Design the pivot pin for the wider jaw of a log grapple. It turns with the jaw, inside two greased bronze bushes in the head. Measured from the outer face of the jaw's front side plate, the jaw's 30 mm bores run from 0 to 42.5 and from 307.5 to 350 mm, and the 30 mm bushes from 45 to 85 and 265 to 305. An 8 mm flag with a 25.4 mm hole lies on that front face and has to be fixed to the pin for good; it stops the pin turning or sliding in the jaw. Prying loads each bush with 52 kN. The bores may be 0.2 mm out of line, dirt gets in, and our lathe takes 350 mm at most. 200 a year.

A pin through the full 350 mm plus the flag is too long for the lathe, so I let it end inside the rear bore: 335 mm from the flag's face, 347 overall, with 27.5 mm of engagement.

Bending settles the steel. From the middle of a bush to the mouth of the jaw's bore is about 23 mm: 52 kN × 23 mm / 2,585 mm³ = 460 MPa. Bearing deeper in the bore would raise it, so the pin needs a prying test. That calls for 42CrMo4, quenched and tempered. It is turned, induction hardened against grit, and ground to 29.75 mm, which still slides in when bores are 0.2 mm out.

The front end steps down to a 25 mm stub, 12 mm long. The flag seats on the shoulder and is welded round the 4 mm that stands proud; hardening stops clear of that weld. 42CrMo4 cracks if it is welded cold, so the joint is preheated to about 250 °C and left to cool slowly. Both ends keep their centre holes for grinding.

CAD program (CadQuery, mm):

```python
"""Outer pin. Its shoulder, level with the outer face of the jaw's front side plate, is z = 0; the pin runs into the jaw toward -z."""

from math import radians, tan
import cadquery as cq

PIN_D = 30
PIN_PLAY = 0.25  # comes off each ground pin; bores that are welded up on a mandrel stay in line within 0.2
LEAD_IN = 1
CENTRE_DEPTH = 4  # 60 degree centres, on which pins are turned and ground
FLAG_T = 8
STUB_D, STUB_PROUD = 25, 4
OUTER_PIN_LENGTH = 335  # ends inside the rear bore; with the stub it is 347, and the lathe takes 350

length = OUTER_PIN_LENGTH
pin_r = (PIN_D - PIN_PLAY) / 2
stub_r = STUB_D / 2
stub_end = FLAG_T + STUB_PROUD
centre_r = CENTRE_DEPTH * tan(radians(30))

# The half section (radius, z) of the turned pin, with a centre hole in each end
pin = (
    cq.Workplane("XZ")
    .polyline([
        (0, -length + CENTRE_DEPTH),
        (centre_r, -length),
        (pin_r - LEAD_IN, -length),
        (pin_r, -length + LEAD_IN),
        (pin_r, 0),
        (stub_r, 0),
        (stub_r, stub_end - LEAD_IN),
        (stub_r - LEAD_IN, stub_end),
        (centre_r, stub_end),
        (0, stub_end - CENTRE_DEPTH),
    ])
    .close()
    .revolve(360, (0, 0, 0), (0, 1, 0))
)

result = pin
```
